- Rear bearing of the small worm that drives a prosthetic digit; it also sets the worm's end play. 750 a year.
- Datum: worm's middle, on its axis; the plug lies toward -X.
- Worm: journal of 3.95 mm from X -3.5 to -6.5, and a collar of 5.4 mm whose face is at X -3.5. Up to 385 rpm.
- Housing: rear face at X -11, with an M10 x 0.5 thread 3.1 mm deep, whose core hole of 9.5 mm goes 3.9 mm deep, then a reamed bore of 8.6 mm.
- Worm wheel: its axis crosses 11.9 mm below; its rim has a radius of 9 mm in the middle plane and turns past the plug's front.
- Thrust: 167 N at stall, 262 N when the drive's clutch slips.
- End play wanted: 0.05 mm. Adjusted from behind, then held with thread locker.
- Grease once, at assembly.

Thrust and journal load meet in one small piece, so I make the plug itself the bearing and turn it from phosphor bronze. The collar runs on its front face: 262 N on about 7.7 mm² is 34 MPa, and only while the clutch slips.

A thread can't centre a worm well enough. A pilot of 8.57 mm in the reamed bore does that, and the M10 x 0.5 thread only sets the depth. The plug is 7.45 mm long, so with its rear flush the worm has 0.05 mm of end play.

At the pilot's full diameter the front would run into the wheel's rim. The last 1.6 mm is therefore a nose of 6.2 mm, still wider than the collar.

The blind bore is 4.0 mm, with a narrower pocket behind it for grease. A slot 1 mm wide and deep takes the driver. Nose, pilot, bearing and thread are cut in one holding.

CAD program (OpenSCAD, mm):

```openscad
// Thrust plug. The origin is the middle of its rear face, at X -11 in the brief; Z points toward the worm, along the brief's +X.

$fn = 96;

RUN = 0.05;
JOURNAL_D = 3.95;
REAR_JOURNAL_L = 3;
THRUST_X = 3.5;
BUSH_LEAD_IN = 0.2;
CHAMBER_D = 8.6;
PILOT_PLAY = 0.03;
PLUG_D = 10;
PLUG_THREAD_L = 2.8;
PLUG_NOSE_D = 6.2;
PLUG_NOSE_L = 1.6;
PLUG_SLOT = 1;
BRACKET_X = [-11, 12];
eps = 0.01;

PLUG_L = -THRUST_X - BRACKET_X[0] - RUN;  // it is set to leave the worm that much end play
// the pilot centres it in the reamed chamber, the thread only sets it
PLUG_PILOT_R = (CHAMBER_D - PILOT_PLAY) / 2;
PLUG_PILOT_Z = PLUG_L - PLUG_NOSE_L;
PLUG_PROFILE = [
    [0, PLUG_L],
    [PLUG_NOSE_D / 2, PLUG_L],
    [PLUG_NOSE_D / 2, PLUG_PILOT_Z],
    [PLUG_PILOT_R - 0.2, PLUG_PILOT_Z],
    [PLUG_PILOT_R, PLUG_PILOT_Z - 0.2],
    [PLUG_PILOT_R, PLUG_THREAD_L],
    [PLUG_D / 2 - 0.35, PLUG_THREAD_L],
    [PLUG_D / 2, PLUG_THREAD_L - 0.35],
    [PLUG_D / 2, 0.35],
    [PLUG_D / 2 - 0.35, 0],
    [0, 0]
];
PLUG_BORES = [[JOURNAL_D + RUN, REAR_JOURNAL_L + 0.3], [JOURNAL_D - 0.15, REAR_JOURNAL_L + 0.9]];  // the bearing, and a grease room behind it

// A bore of a given depth from the nose face.
module bore(d, depth) {
    translate([0, 0, PLUG_L - depth])
        cylinder(d = d, h = depth + eps);
}

// The chamfer at the mouth of a bore.
module lead_in(d, size) {
    translate([0, 0, PLUG_L - size - eps])
        cylinder(r1 = d / 2 - eps, r2 = d / 2 + size + eps, h = size + 2 * eps);
}

module plug() {
    difference() {
        rotate_extrude()
            polygon(PLUG_PROFILE);
        for (b = PLUG_BORES)
            bore(b[0], b[1]);
        lead_in(PLUG_BORES[0][0], BUSH_LEAD_IN);
        translate([-PLUG_D, -PLUG_SLOT / 2, -eps])
            cube([2 * PLUG_D, PLUG_SLOT, PLUG_SLOT + eps]);
    }
}

plug();
```
